A 400 W servo, 1.5 kg, hangs through a window in a robot's upper arm and drives a belt. Design the piece that holds it and lets a fitter set the belt's tension.

Datum: the motor shaft's nominal centre on the arm's milled floor; y points to the driven pulley, 165 mm away. The window is 72 mm wide and reaches from y −45 to 35. Four M4 threads stand at x ±41.5, y 4 and 26. The pocket's wall curves round the centre at 49 mm below and beside it. The motor's face is level with the floor: 60 mm frame, 50 mm pilot, four M5 on a 70 circle, screwed from the motor's side. Its pulley begins 13 mm above the floor. Allow ±1.5 mm of belt adjustment and 400 N of pull on the shaft. Dry; 800 a year.

This can be a flat plate, since the motor's face is level with the floor that the plate lies on. I cut it by laser from 5 mm S235 and zinc it. Five millimetres gives the M5 motor screws one diameter of thread, so no nuts are needed, and stays well below the pulley.

It is 96 mm wide where it bridges the window, and bears on the floor at both sides. Below the shaft it narrows to 60 mm, to keep off the pocket's curved wall when it slides.

The M4 screws pass slots 4.5 mm wide with 3 mm of travel along y, and have washers. Four screws at about 4 kN and a friction of 0.15 hold 2.4 kN, six times the belt's pull.

The pilot's hole is 50.3 mm. A close fit would gain nothing, as the belt's tension sets the motor's place anyway.

The part in build123d (millimetres):

```python
"""J3 motor plate."""

import math
from typing import NamedTuple
from build123d import *

DRAFT = 1.5
LEAD_IN = 0.5
ZERO_SLOT = 3  # each joint has a slot on both sides of its gap; one key drops into both at its zero
PITCH = {3: 0.5, 4: 0.7, 5: 0.8, 6: 1, 8: 1.25, 10: 1, 12: 1.75, 16: 1.5}
CLEAR = {3: 3.4, 4: 4.5, 5: 5.5, 6: 6.6, 8: 9}
DRILL_POINT = 140


class Motor(NamedTuple):
    """An AC servo. z = 0 is its face, and its shaft points to +z."""
    frame: float
    pilot: float
    bolts: tuple
    flange_h: float
    shaft_d: float
    shaft_l: float
    stator_l: float
    brake_l: float
    encoder_l: float


MOTOR_400 = Motor(60, 50, (70, 4, 5), 7, 14, 25, 68, 30, 20)
PILOT_PLAY = 0.3
J3_PLATE_T = 5
BELT_TAKE_UP = 3


def up(z, x=0, y=0):
    return Pos(x, y, z)


def polar(r, angle):
    return r * math.cos(math.radians(angle)), r * math.sin(math.radians(angle))


def ring(circle, count, thread=None, start=None):
    """A bolt ring; it straddles the x axis unless start is given."""
    return [polar(circle / 2, (180 / count if start is None else start) + 360 * k / count) for k in range(count)]


def grid(dx, dy, x=0, y=0):
    return [(x + i * dx / 2, y + j * dy / 2) for i, j in ((-1, -1), (1, -1), (1, 1), (-1, 1))]


def both_sides(spots):
    return [*spots, *[(-x, *rest) for x, *rest in reversed(spots)]]


def slope(run, angle=DRAFT):
    return run * math.tan(math.radians(angle))


def flat_face(edges):
    face = Face(Wire(edges))
    return face if face.normal_at().Z > 0 else -face


def rounded(corners):
    """A polygon through (x, y) or (x, y, corner radius)."""
    points, runs = [Vector(c[0], c[1]) for c in corners], []
    for k, corner in enumerate(corners):
        p, r = points[k], corner[2] if len(corner) > 2 else 0
        a, b = (points[k - 1] - p).normalized(), (points[(k + 1) % len(points)] - p).normalized()
        half = math.acos(max(a.dot(b), -1)) / 2
        runs.append([p + a * (r / math.tan(half)), p + (a + b).normalized() * (r / math.sin(half) - r), p + b * (r / math.tan(half))] if r else [p])
    edges = []
    for run, following in zip(runs, runs[1:] + runs[:1]):
        edges += [Edge.make_three_point_arc(*run)] if len(run) > 1 else []
        edges.append(Edge.make_line(run[-1], following[0]))
    return flat_face(edges)


def disc(d, x=0, y=0):
    return Pos(x, y) * Face(Wire.make_circle(d / 2))


def wrapped(circles, inset=0):
    """The outline that a band takes, counter-clockwise round circles (x, y, r); a negative r presses it in."""
    circles = [(Vector(x, y), r - inset) for x, y, r in circles]
    normals = [math.degrees(math.atan2((b - a).Y, (b - a).X) - math.acos((ra - rb) / (b - a).length))
               for (a, ra), (b, rb) in zip(circles, circles[1:] + circles[:1])]
    edges = []
    for k, (centre, r) in enumerate(circles):
        sweep = (normals[k] - normals[k - 1]) % 360 - (360 if r < 0 else 0)
        arc = [centre + Vector(*polar(r, normals[k - 1] + sweep * t)) for t in (0, 0.5, 1)]
        following, rf = circles[(k + 1) % len(circles)]
        edges += [Edge.make_three_point_arc(*arc), Edge.make_line(arc[2], following + Vector(*polar(rf, normals[k])))]
    return flat_face(edges)


def slot(a, b, width):
    return wrapped([(*a, width / 2), (*b, width / 2)])


def spun(profile):
    return Solid.revolve(Plane.XZ * rounded(profile), 360, Axis.Z)


class Holes(NamedTuple):
    """Like holes that go down from the frame at. kind: clear, tap, tap through, ream or ream through."""
    at: Location
    spots: list
    d: float
    depth: float
    kind: str = "clear"
    counterbore: tuple = ()  # diameter, and height above the frame
    countersink: float = 0

    @property
    def core(self):
        return round(self.d - {"tap": PITCH.get(self.d), "ream": 0.2, "clear": 0}[self.kind.split()[0]], 2)

    @property
    def drilled(self):
        return self.depth + {"tap": 2 * PITCH.get(self.d, 0), "ream": 1}.get(self.kind, 0)

    def solids(self):
        r, core = self.d / 2, self.core / 2
        profile = [(0, 0), (r, 0)]
        if self.counterbore:
            d, rise = self.counterbore
            profile = [(0, rise), (d / 2, rise), (d / 2, 0), (r, 0)]
        if self.countersink:
            profile = [(0, 0), (self.countersink / 2, 0), (r, r - self.countersink / 2)]
        point = [(core, -self.depth), (core, -self.drilled), (0, -self.drilled - slope(core, 90 - DRILL_POINT / 2))]
        hole = spun([*profile, (r, -self.depth), *(point if self.drilled > self.depth else [(0, -self.depth)])])
        return [self.at * Pos(x, y) * hole for x, y in self.spots]


class Bore(NamedTuple):
    """A stepped bore that goes down from the frame at. Steps: (diameter, depth), with "H7" on a seat, which has a lead-in."""
    at: Location
    steps: list

    def solids(self):
        profile, top = [(0, 1), (self.steps[0][0] / 2 + LEAD_IN * (len(self.steps[0]) > 2), 1)], 0
        for d, depth, *fit in self.steps:
            profile += [(d / 2 + LEAD_IN, -top), (d / 2, -top - LEAD_IN)] if fit else [(d / 2, -top)] if top else []
            profile.append((d / 2, -depth))
            top = depth
        return [self.at * spun([*profile, (0, -top)])]


class Slot(NamedTuple):
    """A slot for the zeroing key or a dowel, between two points; the frame at lies on its floor."""
    at: Location
    ends: list
    height: float = 3
    width: float = ZERO_SLOT

    def solids(self):
        return [self.at * Solid.extrude(slot(*self.ends, self.width), (0, 0, self.height))]


def machine(features):
    """Cuts a piece's bores and slots, and then its holes."""
    for feature in features.values():
        if isinstance(feature, (Bore, Slot)):
            add(feature.solids(), mode=Mode.SUBTRACT)
    if holes := [solid for feature in features.values() if isinstance(feature, Holes) for solid in feature.solids()]:
        add(holes, mode=Mode.SUBTRACT)


def bolt_holes(at, bolts, depth, kind="clear", **more):
    return Holes(at, ring(*bolts), CLEAR[bolts[2]] if kind == "clear" else bolts[2], depth, kind, **more)


J3_PLATE_SCREWS = grid(83, 22, 0, 15)


def plate_sketch(outline, *openings):
    with BuildSketch() as sketch:
        add(outline)
        for opening in openings:
            add(opening, mode=Mode.SUBTRACT)
    return sketch.sketch.face()


def take_up_slots(spots, thread, way):
    """The plate slides in these to tension its belt."""
    dx, dy = polar(BELT_TAKE_UP / 2, way)
    return [slot((x - dx, y - dy), (x + dx, y + dy), CLEAR[thread]) for x, y in spots]


def j3_plate_sketch():
    outline = rounded(both_sides([(30, -33, 6), (48, -5, 10), (48, 35, 4)]))
    return plate_sketch(outline, disc(MOTOR_400.pilot + PILOT_PLAY), *take_up_slots(J3_PLATE_SCREWS, 4, 90))


def motor_screw_holes(motor, thickness):
    return {"motor screws": bolt_holes(up(thickness), motor.bolts, thickness, "tap through")}


J3_PLATE_CUTS = motor_screw_holes(MOTOR_400, J3_PLATE_T)
sketch = j3_plate_sketch()
thickness = J3_PLATE_T
cuts = J3_PLATE_CUTS

with BuildPart() as piece:
    extrude(sketch, thickness, dir=(0, 0, 1))
    if cuts:
        machine(cuts)

result = piece.part
```
